Our brick clamp squares a layer of bricks by pushing it sideways between two long bars. The bars ride too high for thin bricks, so each needs an extension that reaches down the bricks' sides.

Heights are from the layer's underside. The bar is a steel tube, and its side toward the bricks runs from 53 to 73 mm, with 4 mm corner radii. The thinnest bricks are 53 mm high and 240 mm long, four in a row. Nothing may come lower than 5 mm. The push is about 470 N in all, and may fall on a single brick. At each end of the layer stands a jaw; fully closed, the jaws are 915 mm apart, and the part must stay between them. Abrasive dust, constant rubbing. 600 a year.

A plain strip of steel, welded to the bar's side, is all this needs. It is flat bar of 60 × 3 mm in S235, sawn to 840 mm.

It hangs from 68 mm down to 8 mm. So it overlaps the bar by 15 mm for the weld, and covers most of even the thinnest brick's side. The 8 mm below keeps it off the belt and the layer beneath.

Thickness follows from the worst push. If all 470 N meet one brick at the lower edge, 49 mm under the bar's flat side, the moment is 23 N m. The blade is 120 mm shorter than a row of four, so an end brick bears on only about 180 mm of it. The modulus of that strip is 270 mm³, so it bends at 85 MPa, well under the 235 MPa at which S235 yields. Spread along the blade, that falls to 18 MPa.

The length leaves 75 mm to share between the two closed jaws, and still touches all four bricks of a row. There are no holes or bends, so it is cheap to make.

The part in CadQuery (millimetres):

```python
"""Side blade."""

import cadquery as cq

BLADE = (840, 60, 3)

# Long along X, thick along Z, about its middle.
result = cq.Workplane("XY").box(*BLADE)
```
